Please design the lid for the resolver chamber at the back of a servo motor. It comes off only for service, and has to keep dust and oil mist out at up to 120 C.

It lies on a flat face, the datum, centred on the motor's axis. The chamber's opening reaches to 23.7 mm radius. M2.5 threads, 5 mm deep, wait at (±13.3, ±25.5). Four counterbores for screw heads, 4.7 mm across, lie in the same face at (±25.3, ±14.3), and the seal must run inside them. The motor already uses an O-ring of 49 x 1.5 mm, and we'd like to stock only that one. The shaft's end turns 0.8 mm below the face, with leads near it. The housing is 58 mm square with its corners cut away, and nothing may stand out past it or above the lid. 3,000 a year.

The seal decides the layout. Between the opening at 23.7 mm radius and the screw heads' counterbores, which start at 26.7, there is a land 3 mm wide. A 49 x 1.5 O-ring has its centre line at 25.25, so it fits there. Its groove is 2 mm wide and 1.15 deep, which squeezes the cord by 23%.

The groove goes into the lid, where one facing set-up cuts it. The lid is die-cast in A380, parted on its inner face, with edges that lean 3 degrees, and follows the housing's outline with its cut corners.

It is 4 mm thick. Over the shaft's end a recess 1.2 mm deep raises the gap from 0.8 to 2 mm and gives the leads some air.

Four 2.9 mm holes take the screws, M2.5 x 6 with pan heads (ISO 7045), which reach 4.2 mm into the threads. Counterbores 5.3 mm wide and 2.2 deep sink their heads, which are 5 wide and 2.1 high. Socket heads are 2.5 high and would stand out by 0.3. Where a counterbore just overlaps the groove, 0.65 mm of metal is left, so their depths can't grow.

The part in build123d (millimetres):

```python
"""Rear cover."""

import math
from build123d import *

FRAME = 58
CLEAR = {2.5: 2.9, 4: 4.5}
EDGE = 0.8
CHANNEL_FOOT, CHANNEL_FLOOR = 24, 27.9
END_DRAFT = 3
COVER_T = 4
REAR_FLAT_HALF, REAR_LEDGE, REAR_LEDGE_OUT = 12.3, 17.3, 27.5
O_RING = (49, 1.5)
COVER_AT = [(sx * 13.3, sy * 25.5) for sx in (1, -1) for sy in (1, -1)]
COVER_SINK_D = 5.3
COVER_SINK = 2.2
COVER_GROOVE_R, COVER_GROOVE_W, FACE_GROOVE = sum(O_RING) / 2, 2, 1.15  # squeezes a 1.5 cord by 23%, on a land 3 wide between bay and counterbores
COVER_RECESS_D, COVER_RECESS = 44, 1.2


def polar(r, degrees):
    return r * math.cos(math.radians(degrees)), r * math.sin(math.radians(degrees))


def chamfered(points):
    """(diameter, z) along a turned contour; a third number breaks that corner at 45 degrees."""
    out = []
    for k, (d, z, *size) in enumerate(points):
        if not size:
            out.append((d, z))
            continue
        for other in (points[k - 1], points[(k + 1) % len(points)]):
            way = Vector((other[0] - d) / 2, other[1] - z).normalized() * size[0]
            out.append((d + 2 * way.X, z + way.Y))
    return out


def outline(points, plane=Plane.XY):
    return plane * Face(Wire.make_polygon(points))


def half_section(points):
    """The sketch that is revolved about z."""
    return outline([(d / 2, z) for d, z in chamfered(points)], Plane.XZ)


def ring_section(bore, outside, start, end, edge=None):
    corner = (edge,) if edge else ()
    return half_section([(bore, start, *corner), (outside, start, *corner), (outside, end, *corner), (bore, end, *corner)])


def facing(z, way, points):
    """Places on the face at z that looks along +z (way 1) or -z (way -1)."""
    return [Location((x, y, z), (0 if way > 0 else 180, 0, 0)) for x, y in points]


REAR_CORNER = [(FRAME / 2, REAR_FLAT_HALF), (REAR_LEDGE_OUT, REAR_LEDGE), (CHANNEL_FOOT, REAR_LEDGE), polar(CHANNEL_FLOOR + 0.5, 45), (REAR_LEDGE, CHANNEL_FOOT),
               (REAR_LEDGE, FRAME / 2 - EDGE), (REAR_LEDGE - EDGE, FRAME / 2)]


def both_sides(right):
    return right + [(-x, y) for x, y in right[::-1]]


REAR_BOTTOM = [(x, -y) for x, y in REAR_CORNER[::-1]]
COVER_CORNERS = both_sides(REAR_BOTTOM + REAR_CORNER)


def drafted(corners, parting, end, draft):
    """A prism that tapers from its outline at the parting toward its end."""
    prism = Solid.extrude_taper(outline(corners), (0, 0, abs(end - parting)), draft)
    return Pos(0, 0, parting) * (prism if end > parting else prism.mirror(Plane.XY))


COVER_HOLLOW = [(COVER_RECESS_D, 0), (COVER_RECESS_D - 2 * COVER_RECESS, COVER_RECESS), (0, COVER_RECESS)]

with BuildPart() as cover:
    add(drafted(COVER_CORNERS, 0, COVER_T, END_DRAFT))
    revolve(half_section([(0, 0), *COVER_HOLLOW]), Axis.Z, mode=Mode.SUBTRACT)
    revolve(ring_section(2 * COVER_GROOVE_R - COVER_GROOVE_W, 2 * COVER_GROOVE_R + COVER_GROOVE_W, 0, FACE_GROOVE), Axis.Z, mode=Mode.SUBTRACT)
    with Locations(*facing(COVER_T, 1, COVER_AT)):
        CounterBoreHole(CLEAR[2.5] / 2, COVER_SINK_D / 2, COVER_SINK)

result = cover.part
```
